If a robot's shoulder overruns its range, a lug on the pedestal meets a block in the arm. The block has to stop the arm once, and is then replaced.

- Radii are from the joint axis. The block sits in a rebate between a 65 mm spigot and an 81 mm wall. The rebate is 16 mm high, with a further 1 mm joint gap below.
- Each end of the rebate is flat, with a 3.2 mm radius in its outer corner. The lug must first touch 30 mm in front of that flat, square on.
- The lug reaches from 65 to 80 mm, with a 4.5 mm root radius. Its top is 1 mm below the rebate's roof.
- An empty arm and its motor's rotor bring about 375 J at full speed, an estimate. Heavier cases are braked by the controller.
- The same block should suit both ends of the range. 600 a year.

Rubber would throw the arm back, and a hard block would pass the blow on to the castings. Half-hard pure aluminium, 1050-H14, crushes at about 125 MPa and stays crushed.

The block is 30 mm long, 10 mm wide and 15 mm thick, laser-cut from plate. At mid-length it lies between 69.5 and 79.5 mm from the axis, so it clears the lug's root radius and has room to spread; its front outer corner clears the wall by 0.3 mm. Crushed to 16.4 mm, when it fills the 16 × 17 mm of rebate and gap, it has taken 125 × 4,460 × ln(30/16.4) = 337,000 N·mm, or 337 J. That is a tenth under the estimated blow, so on paper the block as drawn falls short. Its metal must change to 3003-H14, which crushes at about 150 MPa: the same block then takes 150 × 4,460 × ln(30/16.4) = 404,000 N·mm, or 404 J, but presses a fifth harder on lug and castings. The lug also passes under the block's top 1 mm, so a crash test must still settle it.

One outer corner has the rebate's 3.2 mm radius, so the whole end is backed. Turned over, the same block fits the other end. It is left bare, for gluing.

The part in FreeCAD (millimetres):

```python
"""J1 stop buffer."""

import FreeCAD as App
import Part
from FreeCAD import Vector

JOINT_GAP = 1
REBATE_CORNER = 3.2

spigot_h = 16
stop_radius = 74.5
buffer = (30, 10)  # long, wide
buffer_t = spigot_h - JOINT_GAP


def rounded(shape, x, y, radius):
    """Rounds the upright edge at x, y."""
    middle = Vector(x, y, buffer_t / 2)
    edges = [e for e in shape.Edges if e.CenterOfMass.distanceToPoint(middle) < 0.01]
    return shape.makeFillet(radius, edges)


def buffer_blank():
    """About the joint's axis. It lies against one end of the rebate; turned over, against the other."""
    long, wide = buffer
    inner, outer = stop_radius - wide / 2, stop_radius + wide / 2
    blank = Part.makeBox(wide, long, buffer_t, Vector(inner, -long / 2, 0))
    blank = rounded(blank, outer, -long / 2, 1)
    return rounded(blank, outer, long / 2, REBATE_CORNER)


result = buffer_blank()
Part.show(result)
```
